A classroom robot's white skirt has an opening at the back through which staff change the battery cells. It needs a door.

Datum: the robot's vertical centre line at floor level; x sideways, y backward, z up.

1. The opening is 112 wide and 70 high with 12 mm corners, centred on x = 0, z = 125.
2. The skirt's skin is a stack of level ellipses. Half width and half depth: 166/149 at z = 44, 158/140 at 104, 142/121 at 164, 123/98 at 234, smooth between. The door continues this skin.
3. A ledge 5 mm wide runs round the opening, 3.2 mm under the skin.
4. Two M3 threaded inserts face straight back at x = ±46, z = 125. Their seats lie at y = 120, in round pockets of 12 mm.
5. It is opened after every 1.5 hours of running, with one hand tool. Nothing may stick out.
6. It carries only its own weight and the push of a hand.
7. Ten a year, painted to match the printed skirt.

The door has to vanish into a doubly curved skin, so I cut it from that same skin: a 3 mm shell, 111.2 × 69.2 mm. That leaves 0.4 mm all round for paint and 0.2 mm over the ledge.

At ten a year it is filament printed in PETG, filled and painted. It prints standing on its edge, with supports, so that its layers run the same way as the skirt's and the surfaces match under paint.

The inserts sit deeper than the shell. Two 11 mm posts reach down to their seats at y = 120, so tightening the screws clamps post on seat and does not bend the shell. Each post has a 3.4 mm hole with 3 mm of plastic under the screw head, then a 6.5 mm counterbore out to the skin. There the skin lies at about y = 128, so an M3 button head ends up roughly 3 mm below the surface. Both screws take the same hex key.

With both screws out the door still lies flush, and the 0.4 mm gap admits neither a finger nor the key. So a 5 mm hole runs straight through the shell at x = 0, z = 150, clear of the ledge and above the cells. The short arm of the same 2 mm key hooks behind the shell and draws the door out.

The model, in FreeCAD:

```python
"""Hatch. Closes the way to the cells."""

import math
import FreeCAD as App
import Part
from FreeCAD import Vector

SIDES = (1, -1)                               # left, right
WALL = 3
FIT = 0.2
FIGURE = [(0, 167, 150), (44, 166, 149), (104, 158, 140), (164, 142, 121), (234, 123, 98), (280, 115, 87), (343, 108, 82), (385, 111, 85),
          (430, 116.5, 89), (470, 112.5, 86), (505, 108.5, 78), (528, 106.5, 69), (540, 102.5, 62), (548, 91, 54), (553, 72, 41), (555, 48, 24)]
CLEAR = {3: 3.4, 4: 4.5}
COUNTERBORE = 6.5
BOSS_D = 11
HATCH_SIZE, HATCH_Z = (112, 70), 125
SCREW_X, SEAT_Y = 46, 120
PULL_D, PULL_Z = 5, 150                       # hole in which the 2 mm hex key hooks


def oval_body(rows, inset, count, start=0, end=1):
    """A smooth body through level ellipses, or the room that lies inset under its skin."""
    curve = Part.BSplineCurve()
    curve.interpolate([Vector(a, b, z) for z, a, b in rows])
    outline = curve.toShape()
    sections = []
    for k in range(count + 1):
        along = outline.getParameterByLength(outline.Length * (start + (end - start) * k / count))
        at, way = outline.valueAt(along), outline.tangentAt(along)
        leans = [math.atan2(-way.x, way.z), math.atan2(-way.y, way.z)]
        drop = inset * sum(map(math.sin, leans)) / 2
        a, b = [half - (inset - drop * math.sin(lean)) / math.cos(lean) for half, lean in zip((at.x, at.y), leans)]
        ellipse = Part.Ellipse(Vector(0, 0, at.z - drop), a, min(a, b))
        sections.append(Part.Wire([ellipse.toShape()]))
    return Part.makeLoft(sections, True, False, False, 8)


def skirt_body(inset=0):
    return oval_body(FIGURE, inset, 10, end=0.5)


FAR = 200                                     # beyond the skin
BACKWARD = Vector(0, 1, 0)


def rod(d, low, high, origin):
    return Part.makeCylinder(d / 2, high - low, origin + BACKWARD * low, BACKWARD)


def door_prism(grow):
    width, height = HATCH_SIZE[0] + 2 * grow, HATCH_SIZE[1] + 2 * grow
    prism = Part.makeBox(width, FAR - SEAT_Y + 25, height, Vector(-width / 2, SEAT_Y - 25, HATCH_Z - height / 2))
    corners = [e for e in prism.Edges if e.BoundBox.YLength > 1]
    return prism.makeFillet(12 + grow, corners)


door_screws = [Vector(side * SCREW_X, SEAT_Y, HATCH_Z) for side in SIDES]

leaf = door_prism(-2 * FIT).cut(skirt_body(WALL))
leaf = leaf.multiFuse([rod(BOSS_D, 0, 20, screw) for screw in door_screws]).removeSplitter()
for screw in door_screws:
    leaf = leaf.cut(rod(CLEAR[3], 0, WALL, screw))
    leaf = leaf.cut(rod(COUNTERBORE, WALL, 30, screw))
leaf = leaf.common(skirt_body())
# The key draws the door out by this hole
leaf = leaf.cut(rod(PULL_D, 0, FAR, Vector(0, 0, PULL_Z)))

result = leaf
Part.show(result)
```
